Three tubular hoops carry the body of a sweeper. Each leg needs a foot that lets the whole upper frame be unbolted. Datum: the leg's centre, with x pointing outward.

- Leg: square steel tube, 30 mm, standing upright and welded on top.
- Below: a frame tube 40 mm wide, running along x from −109 to 47 mm.
- Two M8 bolts come up through that tube at x = −75 and −43 mm.
- Worst load: a person leaning on the roof edge puts 45 N m into the foot, either way along x.
- Spray from the wheels reaches it.
- Make 600 a year, all alike.

Both bolts lie on the inner side of the leg, so the foot works as a short tongue. When the load lifts its outer edge, the full 45 N m crosses the plate at the leg's inner face. A section 40 mm wide and 6 mm thick has a modulus of 240 mm³, which gives 188 MPa. At the nearer bolt's hole only 30 mm of width remain; if I ignore the nut's clamping, the surface there reaches 250 MPa, just over the 235 of S235. The section would not bend right through below 63 N m, so 6 mm holds, but it may take a slight set.

The plate is 122 × 40 mm, as wide as the tube it stands on. It reaches 19 mm past the far bolt and 28 mm past the leg's centre, which leaves room for the weld all round.

The bolt holes are 10 mm for M8, so three welded hoops can settle onto a welded frame. A third 10 mm hole opens into the leg. Flat laser-cut plate needs no further work before welding.

The part in CadQuery (millimetres):

```python
"""Hoop foot."""

import cadquery as cq

HOOP_FOOT_X = 415
FOOT_T, FOOT_BOLT_X = 6, (340, 372)


foot = (
    cq.Workplane("XY")
    .center(-33, 0)
    .rect(122, 40)
    .extrude(FOOT_T)
    .edges("|Z")
    .fillet(4)
)
holes = (
    cq.Workplane("XY")
    .pushPoints([(x - HOOP_FOOT_X, 0) for x in FOOT_BOLT_X] + [(0, 0)])
    .circle(10 / 2)
    .extrude(FOOT_T)
)

result = foot.cut(holes)
```
